- A lengthwise web in the frame of a load platform, 20 a year, welded between deck and bottom flanges.
- Datum: y from the platform's middle, heights from the floor. Deck underside 335, flange top 62, end webs at y = ±1,940.
- Eight cross ribs of 10 plate, up to 0.9 over, at y = ±400, ±732.5, ±1,200 and ±1,667.5. Each is slotted from below up to 220. The frame is built upside down: ribs first, then this web.
- Two lift seats pass under it, 923 long, centred on y = ±1,200, tops at 110. Each is pushed up with as much as 88 kN, shared with the ribs and other webs.
- A battery connector sits at y = 270, height 200: two M6 screws 100 apart, cables leaving through the web behind it.
- Cables up to 10 thick cross between y = -640 and -480, heights 180 to 280.

The ribs are in place before this web arrives, so it must drop over them. Its eight slots run from the deck edge to 220, where the ribs' own slots begin. They are 11.5 wide, which leaves 0.6 for the thickest rib, and the mouths flare by 4 a side so that a web nearly 4 m long finds all eight at once. The slots also space the ribs, and no jig is needed for that.

S355 plate of 10, laser-cut, takes all this in one cut. Over each seat the lower edge steps up to 110, with 1 of gap at each end. Below the middle slot 110 of plate remains. If half the 88 kN went through it alone, the shear would be 44,000 / (110 x 10) = 40 MPa.

The connector gets two tapped M6 holes and a 60 x 40 opening for its cables. A window of 180 x 120 with corners of 40 lets the other cables through.

The model, in FreeCAD:

```python
"""Right beam web, drawn flat: x is the brief's y, y is the height from the floor, and z is the plate's thickness."""

import math

import FreeCAD as App
import Part
from FreeCAD import Vector


def grid(xs, ys):
    return [(x, y) for x in xs for y in ys]


def either(*sizes):
    """Each size on both sides of the middle."""
    return [side * size for size in sizes for side in (-1, 1)]


DECK_Z = 350
DECK_L = 4000
PLATE = 12
WEB = 10
DECK_T = 15  # a 100 x 100 foot with 5 t on it gives 240 MPa between two webs
GAP = 50  # under the frame, floating
RECESS = 50  # the webs stand back under the deck's lip
UNDER, FOOT = DECK_Z - DECK_T, GAP + PLATE
END_Y = DECK_L / 2 - RECESS
BEARING_Y = 1200
POCKET = 925
SEAT_Z = 100
POCKET_IN, POCKET_OUT = BEARING_Y - POCKET / 2, BEARING_Y + POCKET / 2
BAY_Y = 400
RIB_YS = either(BAY_Y, POCKET_IN - WEB / 2, POCKET_OUT + WEB / 2)
SLOT_Z, SLOT_W, SLOT_LEAD = 220, WEB + 1.5, (4, 12)  # ribs and beam webs are halved into each other; plate to EN 10029 may be 0.9 over
WINDOW_Z, WINDOW_H, WINDOW_R = 225, 120, 40
CELL_Y = 560  # middle of the cells on either side of the bays
SOCKET_AT, SOCKET_HOLES = (270, 200), grid(either(50), [0])


def shifted(points, by):
    return [(x + by[0], y + by[1]) for x, y in points]


def circles(points, d):
    return [Part.makeCylinder(d / 2, WEB, Vector(x, y, 0)) for x, y in points]


def window(x, y, width, height, radius):
    box = Part.makeBox(width, height, WEB, Vector(x - width / 2, y - height / 2, 0))
    corners = [e for e in box.Edges if e.BoundBox.ZLength > WEB / 2]
    return box.makeFillet(radius, corners)


def span(xs, ys):
    return Part.makeBox(xs[1] - xs[0], ys[1] - ys[0], WEB, Vector(xs[0], ys[0], 0))


def halving(at, mouth):
    """A slot from an edge to the middle, with a flared mouth."""
    w, throat = SLOT_W / 2, mouth + math.copysign(SLOT_LEAD[1], SLOT_Z - mouth)
    flank = [(w, SLOT_Z), (w, throat), (w + SLOT_LEAD[0], mouth)]
    points = [Vector(at + x, z, 0) for x, z in flank] + [Vector(at - x, z, 0) for x, z in flank[::-1]]
    return Part.Face(Part.makePolygon(points + points[:1])).extrude(Vector(0, 0, WEB))


def beam_web():
    """The outer web of a box beam: it steps up over the two air bearings."""
    plate = span(either(END_Y - WEB), (FOOT, UNDER))
    cuts = [span((y - POCKET / 2, y + POCKET / 2), (0, SEAT_Z + WEB)) for y in either(BEARING_Y)]
    cuts += [halving(y, UNDER) for y in RIB_YS + either(BEARING_Y)]
    cuts.append(window(-CELL_Y, WINDOW_Z, 180, WINDOW_H, WINDOW_R))
    return plate.cut(cuts)


def make_right_beam_web():
    socket = window(*SOCKET_AT, 60, 40, 10)
    holes = circles(shifted(SOCKET_HOLES, SOCKET_AT), 6)
    return beam_web().cut([socket] + holes)


result = make_right_beam_web()
Part.show(result)
```
